Holds the swivel bearing of an ultrasonic probe that an underwater vehicle presses on ship hulls.

Measured from the bearing's centre:
- Bearing: spherical plain bearing, outer race 22 mm across and 7 wide, to be held without play.
- Support: three 316 rods, 6 mm thick, on a 30 mm circle, arriving from behind and ending 4 mm behind the centre. They must be joined stiffly enough to act as one frame.
- In front, a foot 49.5 mm across has its back 14 mm ahead and tilts 15° every way.
- Behind, the probe's 14 mm body swings by the same angle.
- Loads: 300 N rearward, 245 N sideways.
- Sea water. The number needed is 20 a year.

Rods that act as one frame have to be welded, so the ring is 316 like them. It is turned from bar: 39.5 mm across and 10 thick, centred on the bearing. Its front face then lies 5 mm ahead of the centre, while the tilted foot's rim comes back to about 7, so they don't touch.

Three recesses, 6.1 mm across and 1 deep, locate the rods in the rear face before welding.

The race is pressed into a 21.98 mm seat, 0.02 under its size, and stops on a lip with a 20.4 mm opening. The lip takes the rearward push: 300 N / 53 mm² = 6 MPa. The opening also clears the probe's body at 15°.

Welding would pull such a seat out of round. The ring is therefore turned with stock left in the seat, welded to its rods, and bored to size afterwards.

CAD program (CadQuery, mm):

```python
"""Gimbal ring. z = 0 is its rear face, 5 mm behind the bearing's centre, and +z points ahead to the foot."""

import cadquery as cq

RING_D = 40
RING_T = 10
ROD_D, ROD_PCD, RODS, ROD_TURN, ROD_SEAT, ROD_SLIP = 6, 30, 3, 70, 1, 0.1  # welded at both ends, they take a side load from any way as one frame
BALL_RACE = 22
BALL_RACE_W = 7
RACE_PRESS = 0.02
RACE_Z = (RING_T - BALL_RACE_W) / 2

rod_seats = (
    cq.Workplane("XY")
    .polarArray(ROD_PCD / 2, ROD_TURN, 360, RODS)
    .circle((ROD_D + ROD_SLIP) / 2)
    .extrude(ROD_SEAT)
)

result = (
    cq.Workplane("XY")
    .circle((RING_D - 0.5) / 2)
    .extrude(RING_T)
    .faces("<Z or >Z")
    .edges()
    .chamfer(0.5)
    .faces(">Z")
    .workplane(origin=(0, 0, RING_T))
    .cboreHole(BALL_RACE - 1.6, BALL_RACE - RACE_PRESS, RING_T - RACE_Z)
    .faces(">Z")
    .edges(cq.selectors.RadiusNthSelector(0))
    .chamfer(0.4)
    .cut(rod_seats)
)
```
